- Purpose: join a lift link of a sewer crawler to its guide rail, and carry the magnet that tells two switches where the lift stands.
- Datum: the rail's inner face, on the pin's axis. Outward from it come the 4 mm rail, a 1 mm gap and the 4 mm link.
- The rail's slot holds a sliding bush with an 8.04 mm bore. The link's hole is 8 mm.
- Magnet: a disc 8 mm across and 3 mm thick.
- The switches lie 9 mm inward of the datum, with their tops 11 mm below the axis.
- Room inward: 7 mm, up to the lift's actuator, which is fitted after the pin. With the lift at its top, the actuator's underside is 12 mm above the axis where it crosses the pin. A base plate runs 7 mm below the axis along the whole travel of 114 mm.
- Load: about 30 N across the pin, while it slides and turns slowly.
- Wet and gritty. The pin must come out for service.
- One per crawler, 150 a year.

Thirty newtons is nothing for an 8 mm pin, so the holes set its diameter and the magnet sets its head. I turn it from stainless 303: it resists sewage, and being austenitic it hardly draws the magnet's field away from the switches.

The shank is 7.96 mm, free in both bush and link. A groove 0.75 mm wide with a 6 mm root begins 9.1 mm from the head, just past the stack of rail, gap and link. An E-clip there holds the pin and comes off with a screwdriver. The pin then has to move 11.2 mm inward, and with the lift low its head leaves only 2.5 mm to the actuator. So for service the lift is run to its top and propped there: the actuator is then 12 mm above the axis, and the head, 6.5 mm in radius, passes under it with 5.5 mm to spare.

The head is 13 mm across, which leaves 0.5 mm over the base plate, and 4.5 mm thick. Its pocket, 8.2 by 3 mm, opens inward toward the switches and takes the magnet flush in glue. A floor of 1.5 mm is left behind it.

CAD program (CadQuery, mm):

```python
"""Magnet pin. The right slider's pin, with the limit sensors' magnet in its head."""

import cadquery as cq

LINK_T = 4
PIN_D = 8
MAGNET_D = 8
MAGNET_T = 3

HEADED_GRIP, MAGNET_HEAD = 2 * LINK_T + 1, MAGNET_T + 1.5


def clip_groove(z):
    # for E-clips DIN 6799 6
    return cq.Workplane("XY", origin=(0, 0, z)).circle(PIN_D / 2).circle(6 / 2).extrude(0.75)


def headed_pin(head):
    r, end = PIN_D / 2 - 0.02, HEADED_GRIP + 2.2
    return (
        cq.Workplane("XY", origin=(0, 0, -head))
        .circle(6.5)
        .extrude(head)
        .faces("<Z")
        .edges()
        .chamfer(0.8)
        .faces(">Z")
        .workplane()
        .circle(r)
        .extrude(end)
        .faces(">Z")
        .edges()
        .chamfer(0.4)
        .cut(clip_groove(HEADED_GRIP + 0.1))
    )


pin = headed_pin(MAGNET_HEAD).faces("<Z").workplane().hole(MAGNET_D + 0.2, MAGNET_T)

result = pin
```
